- Hollow shaft that carries and turns a robot's forearm, with the cables running through it.
- Datum: the forearm's joint face; distances run backward from it, in mm.
- Forearm: recess 52 across and 5 deep, eight M8 screws on a 64 circle, a 6 mm dowel 33 off axis.
- Front seal, 80 bore: 5 to 15. Front bearing, 60 bore: 20 to 38.
- Spacer, then a gear ring of 55 bore with a 6 mm keyway: 75 to 88.5. A 0.5 shim, then the rear bearing, 55 bore: 89 to 102.
- A KM11 locknut (M55 x 2) behind it clamps the whole row. Rear seal, 50 bore: 118 to 126.
- A plastic cable tube, 40 outside, runs right through and must be held at the rear.
- Peak loads: 650 N m bending at the front bearing, 100 N m torque.
- Grease inside, grit at the seals. 1,500 a year.

Everything on this shaft but the front seal has to slide on from the rear, so its seats only step down that way: 80 mm flange, 60 and 55 mm seats, M55 thread, 50 mm seal track. A shoulder 70 mm across takes the front bearing, and the nut clamps the row against it.

The part is round throughout, so it is turned from 42CrMo4, hardened where the seals run, and ground on tracks, seats and spigot. Grit would soon groove a soft track.

The bore is 42 mm, which clears the cable tube. Its last 35 mm narrow to 39.8 mm and grip the tube. Just behind the front bearing the 55/42 mm section has a modulus of 10.8 cm³, so even the full 650 N m gives 60 MPa.

The wall round the bore is thinnest under the key. Its seat is 3.6 mm deep and leaves 2.9 mm to the bore. The flange is 18 mm thick, enough for M8 threads 13 mm deep, though their drilled holes end only 2.2 mm from the corner where the 70 mm shoulder meets it.

CAD program (build123d, mm):

```python
"""Roll spindle, along z. The forearm's joint face is at z = 228, and the brief's distances run from it toward -z."""

import math
from collections import namedtuple
from build123d import *

STOCK = 3
LEAD = 0.5
PLAY = 0.04
TIGHT = 0.02  # interference of a bearing seat; half of it up to 30 across
PITCH = {3: 0.5, 4: 0.7, 5: 0.8, 6: 1, 8: 1.25, 10: 1.5, 12: 1.75, 16: 2}
FOREARM_REAR = 228


def up(z, x=0, y=0):
    return Plane((x, y, z), (1, 0, 0), (0, 0, 1))


def flank_of(shaft):
    """The +x side of a shaft that lies along z; its points are (z, -y)."""
    return Plane((shaft / 2, 0, 0), (0, 0, 1), (1, 0, 0))


def polar(r, angle, about=(0, 0)):
    return about[0] + r * math.cos(math.radians(angle)), about[1] + r * math.sin(math.radians(angle))


def bolt_circle(d, count, start=0, about=(0, 0)):
    return [polar(d / 2, start + 360 * k / count, about) for k in range(count)]


def oblong(u0, u1, v0, v1, r):
    return [(u0, v0, r), (u1, v0, r), (u1, v1, r), (u0, v1, r)]


def outline(corners):
    """A face through corners (u, v) or (u, v, radius)."""
    if isinstance(corners, Face):
        return corners
    if sum(a[0] * b[1] - a[1] * b[0] for a, b in zip(corners, corners[1:] + corners[:1])) < 0:
        corners = corners[::-1]
    points, turns = [Vector(*c[:2]) for c in corners], []
    for k, (p, corner) in enumerate(zip(points, corners)):
        a, b = (points[k - 1] - p).normalized(), (points[(k + 1) % len(points)] - p).normalized()
        r, half = corner[2] if len(corner) > 2 else 0, math.radians(a.get_angle(b)) / 2
        turns.append((p + a * r / math.tan(half), p + (a + b).normalized() * (r / math.sin(half) - r), p + b * r / math.tan(half)) if r else (p,))
    edges = []
    for turn, following in zip(turns, turns[1:] + turns[:1]):
        if len(turn) > 1:
            edges.append(Edge.make_three_point_arc(*turn))
        if (following[0] - turn[-1]).length > 1e-6:
            edges.append(Edge.make_line(turn[-1], following[0]))
    return Face(Wire(edges))


def prism(plane, shape, height):
    return Solid.extrude(plane * outline(shape), plane.z_dir * height)


def spun(plane, points):
    """A body of revolution about the plane's normal, through (radius, height) or (radius, height, corner radius)."""
    return plane * Solid.revolve(Plane.XZ * outline(points), 360, Axis.Z)


CENTRE = ((0, 0),)
Bore = namedtuple("Bore", "d depth at top fit island led", defaults=(CENTRE, 0, False, 0, False))  # fit: H7, chamfered at top unless it is led by a slightly wider bore; island: a spigot left in its middle
Pocket = namedtuple("Pocket", "shape depth")
Drill = namedtuple("Drill", "d depth at top sink", defaults=(CENTRE, 0, 0))
Tap = namedtuple("Tap", "d depth at top", defaults=(CENTRE, 0))
Ream = namedtuple("Ream", "d depth at top", defaults=(CENTRE, 0))
HEADROOM, POINT = 18, math.tan(math.radians(20))  # cleared above each face; cone of a 140 degree drill


def pilot_hole(f):
    """Diameter and full depth of the hole that is drilled for a feature."""
    if isinstance(f, Tap):
        return round(f.d - PITCH[f.d] + 0.01, 1), f.depth + 2 * PITCH[f.d]
    return (f.d - 0.2, f.depth + 1) if isinstance(f, Ream) else (f.d, f.depth)


def cutter(f):
    """Half the section of what a round feature takes away."""
    r = f.d / 2
    if isinstance(f, Bore) and f.island:
        inner = f.island / 2
        return [(inner - LEAD, HEADROOM), (r, HEADROOM), (r, -f.depth), (inner, -f.depth), (inner, -f.top - LEAD), (inner - LEAD, -f.top)]
    if isinstance(f, Bore):
        mouth = [(r + LEAD, HEADROOM), (r + LEAD, -f.top), (r, -f.top - LEAD)] if f.fit and not f.led else [(r, HEADROOM)]
        return [(0, HEADROOM), *mouth, (r, -f.depth), (0, -f.depth)]
    (d, depth), top = pilot_hole(f), STOCK - f.top
    if isinstance(f, Drill):
        wall = [(f.sink / 2, top), (f.sink / 2, -f.top), (r, r - f.sink / 2 - f.top)] if f.sink else [(r, top)]
    else:
        wall = [(r, top), (r, -f.top - f.depth), (d / 2, -f.top - f.depth)]
    return [(0, top), *wall, (d / 2, -f.top - depth), (0, -f.top - depth - POINT * d / 2)]


def machine(sides):
    """Cuts the features from the part that is being built."""
    for plane, features in sides.values():
        for f in features:
            if isinstance(f, Pocket):
                add(prism(plane.offset(-f.depth), f.shape, f.depth + HEADROOM), mode=Mode.SUBTRACT)
            else:
                add([plane * spun(up(0, *p), cutter(f)) for p in f.at], mode=Mode.SUBTRACT)


Turned = namedtuple("Turned", "start outside inside edge", defaults=(LEAD,))  # steps of (diameter, where it ends along z); inside, a diameter of 0 is solid


def contours(piece):
    """Outer and inner line of a turned piece as (radius, z), every outside corner chamfered."""
    def steps(rows):
        return [p for (d, end), begin in zip(rows, [piece.start, *(z for _, z in rows)]) for p in ((d / 2, begin), (d / 2, end))]

    outer, inner = steps(piece.outside), steps(piece.inside)
    loop, broken = outer + inner[::-1], []
    for before, p, after in zip(loop[-1:] + loop, loop, loop[1:] + loop[:1]):
        convex = (p[0] - before[0]) * (after[1] - p[1]) - (p[1] - before[1]) * (after[0] - p[0]) > 0
        c = min(piece.edge, 0.4 * math.dist(p, before), 0.4 * math.dist(p, after))
        broken.append([tuple(a + (b - a) * c / math.dist(p, q) for a, b in zip(p, q)) for q in (before, after)] if convex and p[0] else [p])
    return sum(broken[:len(outer)], []), sum(broken[len(outer):], [])[::-1]


def half_section(piece):
    outer, inner = contours(piece)
    return Plane.XZ * outline(outer + inner[::-1])


def keyseat(shaft, width, start, end):
    """The side and the pocket for a DIN 6885 key on +x of a shaft."""
    return flank_of(shaft), [Pocket(oblong(start, end, -width / 2, width / 2, width / 2), 0.6 * width)]


SPINDLE_SCREWS = bolt_circle(64, 8, 22.5)
SPINDLE_DOWEL = [(-33, 0)]
SPINDLE_KEY = (55, 6, 137, 155)
LINER_D = 40
ROLL_BEARING = 190
SPINDLE = Turned(100, [(50, 113), (55, 123), (52, 127), (55, ROLL_BEARING + LEAD), (60 + TIGHT, 208), (70, 210), (80, FOREARM_REAR), (52 - 2 * PLAY, FOREARM_REAR + 4)], [(LINER_D - 0.18, 135), (42, FOREARM_REAR + 4)])
SPINDLE_SIDES = {"flange": (up(FOREARM_REAR), [Tap(8, 13, SPINDLE_SCREWS), Ream(6, 7, SPINDLE_DOWEL)]), "keyseat": keyseat(*SPINDLE_KEY)}
piece = SPINDLE
sides = SPINDLE_SIDES

with BuildPart() as part:
    revolve(half_section(piece))
    machine(sides or {})

result = part.part
```
